Four equal rings, stacked to 100 mm, form the iron core of an eight-pole magnet rotor, so 12,000 are needed a year. Each sits on a ground shaft seat of 32.04 mm and must grip it. Each carries eight glued arc magnets of 60 mm bore, 38° of arc, 4 mm thickness and 24.6 mm length, evenly spaced. The stator has 24 slots, and the stack must suppress the cogging that they cause. The rings should set their own angles in assembly, without a fixture. Aluminium end plates, 3 mm thick, close the stack and can be holed to suit. Peak torque for the stack is 16.2 N m, at up to 3000 r/min.

The magnets' field turns with the core and is nearly steady in it, so solid iron will do and laminations aren't needed. Pressed and sintered iron powder gives all the locating shapes straight from the tool; only the 32 mm bore is ground, for 0.04 mm of grip.

Eight poles and 24 slots cog every 15°. Four rings, each 3.75° on from the last, spread the magnets evenly over that period. Two tapered pegs, 6 mm across and 1.5 mm high, stand at radius 24 on one face. The pockets in the other face lie 3.75° ahead, so identical rings build the stagger by themselves.

The outside is 59.9 mm, which leaves a glue line of 0.05 mm. Eight ribs, 3.4 mm wide and 1.2 mm high, stand in the 3.7 mm gaps between magnets and space them. Every shape draws along the axis, as the press requires.

The model, in build123d:

```python
"""Rotor core. One of the four rings of the core. Its pockets lie one stagger ahead of its pegs, and so clock the next ring."""

from build123d import *

SHEETS = 200
SHEET_T = 0.5
STACK_L = SHEETS * SHEET_T
MAGNET_BORE, GLUE_LINE = 60, 0.05
CORE_D, CORE_BORE, CORE_LEAD = MAGNET_BORE - 2 * GLUE_LINE, 32, 0.4
POLES = 8
RINGS = 4
MAGNET_ARC = 38
STAGGER = 3.75
RING_L = STACK_L / RINGS
POLE_RIB_W, POLE_RIB_H = 3.4, 1.2
PEG_R, PEG_D, PEG_H, PEG_PLAY, PEG_DRAFT = 24, 6, 1.5, 0.1, 10


def section(points):
    """Half of a turned section, from (radius, z) points, to be revolved about z."""
    with BuildSketch(Plane.XZ) as sketch:
        with BuildLine():
            Polyline(*points, close=True)
        make_face()
    return sketch.sketch


def core_outline():
    """A rib stands in each gap between two magnets."""
    with BuildSketch() as outline:
        with Locations(Rot(0, 0, (MAGNET_ARC - 360 / POLES) / 2)):
            Circle(CORE_D / 2)
        with PolarLocations(CORE_D / 2, POLES, (MAGNET_ARC - 360 / POLES) / 2):
            RectangleRounded(2 * POLE_RIB_H, POLE_RIB_W, 0.4)
    return outline.sketch


def core_pegs(play=0):
    """Two pegs below z = 0; with play, the pockets that take them."""
    with BuildPart() as pegs:
        with BuildSketch():
            with PolarLocations(PEG_R, 2):
                Circle((PEG_D + play) / 2)
        extrude(amount=-PEG_H - 3 * play, taper=PEG_DRAFT)
    return pegs.part


def core_mouth():
    """The bore's lead-in at z = 0; it ends in a land, so that the punch has no feather edge."""
    land = CORE_BORE / 2 + 0.2
    return [(land + CORE_LEAD, 0), (land, CORE_LEAD)]


mouth, pegs, pockets = [*core_mouth(), (CORE_BORE / 2, CORE_LEAD)], core_pegs(), core_pegs(PEG_PLAY)
with BuildPart() as core:
    extrude(core_outline(), RING_L)
    revolve(section([(0, 0), *mouth, *[(r, RING_L - z) for r, z in mouth[::-1]], (0, RING_L)]), Axis.Z, mode=Mode.SUBTRACT)
    add(pegs)
    with Locations(Location((0, 0, RING_L), (0, 0, STAGGER))):
        add(pockets, mode=Mode.SUBTRACT)

result = core.part
```
